- Closes the lower bay in the curved side of a half-round chest. Two per chest, 3,000 a year.
- Datums: the chest's vertical axis and the floor.
- Rails below and above have facing edges at 232 and 486 mm, each with a groove 8 mm deep.
- The posts either side are centred on spokes 46.5° apart. Their facing flanks lie 25 mm inside those spokes and have grooves 8 mm deep and 7 mm wide, from 435 to 442 mm from the chest's axis, measured along the spoke.
- The rail grooves can be cut to suit the panel.
- Its outer face lies at radius 442 mm. Thin border strips are glued to that face.
- It carries no weight, but takes knocks and helps to keep the bay square.
- The room is dry in winter and humid in summer. The outside is painted.

Flat sheet sprung into the grooves would keep pushing on them, so the panel is moulded to its curve: five 1.2 mm veneers pressed over a form make 6 mm plywood with an outer radius of 442 mm. It is pressed oversize and trimmed all round, and painted only after it and its border strips are glued in place, as glue holds poorly on paint.

Six millimetres leaves about 0.3 mm of play or more on each face in the posts' 7 mm grooves. The panel is 269 mm high in the 270 mm between groove bottoms. Its upright edges enter the posts by about 6 mm of the 8 mm, so it can swell by 2 mm at each side before it touches. Left loose, it would not keep the bay square: it must be glued into the grooves of both rails, cut to fit its faces closely, so that the rails can't shift past each other. The posts' grooves stay dry. Even thickness and a single radius mean that one form serves both sides of the chest.

CAD program (CadQuery, mm):

```python
"""Lower side panel, its middle toward -Y.

The origin is on the chest's vertical axis, level with the panel's bottom edge, 224 mm above the floor.
"""

from math import cos, radians, sin
import cadquery as cq

R = 447  # face of rails, borders and shut drawers
CASE_BOTTOM = 182
RAILS = {"bottom": (CASE_BOTTOM, 232), "middle": (486, 524)}
OPENINGS = {"lower": (RAILS["bottom"][1], RAILS["middle"][0])}
POST_ANGLE = 43.5
SIDE_HALF = (90 - POST_ANGLE) / 2
STRIP_T = 5
FIELD_R = R - STRIP_T
PANEL_T = 6
PANEL_ANGLE = 2.5
GROOVE_D = 8


def bay(inner, outer, half):
    """The part of a ring between two spokes."""
    x, y = sin(radians(half)), -cos(radians(half))
    return (
        cq.Workplane("XY")
        .moveTo(-inner * x, inner * y)
        .threePointArc((0, -inner), (inner * x, inner * y))
        .lineTo(outer * x, outer * y)
        .threePointArc((0, -outer), (-outer * x, outer * y))
        .close()
    )


def make_side_panel(level):
    low, high = OPENINGS[level]
    return bay(FIELD_R - PANEL_T, FIELD_R, SIDE_HALF - PANEL_ANGLE).extrude(high - low + 2 * GROOVE_D - 1)


result = make_side_panel("lower")
```
